We need the open box that carries a robot's 48 V switchgear, 200 a year, indoors. It stands on the steel floor plate behind the lifting column. Measure x from the column's midline, y backward from its centre, z up from the plate.

- A separate cover closes the top and both ends. Inside it is 374 mm wide and 75.5 high, from y = 100 to 300.
- Units stand on the tray's floor. Their M4 screws go on into the floor plate, at x (y): -167, -103 (245); -161, -109 (190 and 140); -29, 39 (235); -88, -32 (170); -92, -36 (212); 59, 171 (185). A cable clamp has M3 at -3, 11 (185).
- Four 22 mm panel connectors face backward at x = -135, 20, 90, 145, z = 42. Their nuts are 31 mm across the corners. People push and pull plugs there.
- Cables leave forward through a 24 mm grommet, opposite the column's door at x = 0, z = 8 to 38.

The cover already closes the top and the ends, so the tray needs only a floor and two walls. That is one strip of 1.5 mm DC01 sheet with two bends, laser-cut with every hole while flat, then powder coated.

It is 370 mm long, which leaves the cover 2 mm at each end, and its walls are 75 mm high. The units' own screws clamp the floor to the plate below, so the tray has no fixings of its own. The floor has fourteen 4.5 mm holes and two of 3.4 mm.

The rear wall has four 22.3 mm connector holes at z = 42, so the nuts stay more than 20 mm clear of the floor. The grommet's hole is centred at z = 24, in line with the column's door. Its lower edge is 9 mm above the end of the bend, so bending doesn't pull it oval. The inside bend radius equals the sheet, 1.5 mm.

The model, in FreeCAD:

```python
"""Switchgear tray. Here z counts from the ground under the floor plate's feet: the plate's top, the brief's z = 0, lies at DECK = 26."""

import FreeCAD as App
import Part
from FreeCAD import Vector

X, Y, Z = Vector(1, 0, 0), Vector(0, 1, 0), Vector(0, 0, 1)
CLEARANCE = {2: 2.4, 2.5: 2.9, 3: 3.4, 4: 4.5, 5: 5.5, 6: 6.6, 8: 9}

FOOT_HEIGHT = 16
FLOOR_THICK = 10
DECK = FOOT_HEIGHT + FLOOR_THICK
BOX_X = 185
BOX_FRONT = 100
BOX_BACK = 300
BOX_HEIGHT = 75
SHEET = 1.5
BEND_R = 1.5
BOX_FLOOR, BOX_HOLE, BOX_HOLE_Z, PANEL_Z = DECK + SHEET, 24, DECK + 24, DECK + 42
PANEL_HOLE = 22.3  # IEC 60947-5-1
PANEL_SPOTS = {"supply": -135, "network": 20, "guard": 90, "station": 145}
SWITCHGEAR = {"Fuse block": ((50, 36, 30), [(-135, 245)]), "Contactor": ((38, 36, 46), [(-135, 190), (-135, 140)]), "Terminal strip": ((54, 36, 30), [(5, 235)]),
              "Rail resistor": ((42, 29, 15), [(-60, 170)]), "Precharge resistor": ((42, 29, 15), [(-64, 212)]), "Safety relay": ((98, 120, 23), [(115, 185)])}
BOX_CLAMP = Vector(5, 185, BOX_FLOOR)


def bent_block(front, back, floor, radius):
    """A block over the tray's length, up to its top, with its two long lower edges rounded."""
    block = Part.makeBox(2 * BOX_X, back - front, top - floor, Vector(-BOX_X, front, floor))
    edges = [e for e in block.Edges if e.BoundBox.XLength > 1 and e.BoundBox.ZMax < floor + 0.01]
    return block.makeFillet(radius, edges)


def drilled(places, d, way):
    """Drills through the sheet, from places on its surface along way."""
    return [Part.makeCylinder(d / 2, SHEET, p, way) for p in places]


def lug_bolts(length):
    """The two screws of a unit with lugs."""
    return [Vector(a * (length / 2 + 7), 0, 0) for a in (-1, 1)]


def trunk_clamp_bolts():
    """Between its three grooves."""
    return [Vector(x, 0, 0) for x in (-8, 6)]


top, front, back = DECK + BOX_HEIGHT, BOX_FRONT + SHEET, BOX_BACK - SHEET
tray = bent_block(BOX_FRONT, BOX_BACK, DECK, BEND_R + SHEET).cut(bent_block(front, back, BOX_FLOOR, BEND_R))

holes = drilled([Vector(x, BOX_BACK, PANEL_Z) for x in PANEL_SPOTS.values()], PANEL_HOLE, -Y)
holes += drilled([Vector(0, BOX_FRONT, BOX_HOLE_Z)], BOX_HOLE, Y)
for size, spots in SWITCHGEAR.values():
    for x, y in spots:
        holes += drilled([Vector(x, y, BOX_FLOOR) + p for p in lug_bolts(size[0])], CLEARANCE[4], -Z)
holes += drilled([BOX_CLAMP + p for p in trunk_clamp_bolts()], CLEARANCE[3], -Z)

result = tray.cut(holes)
Part.show(result)
```
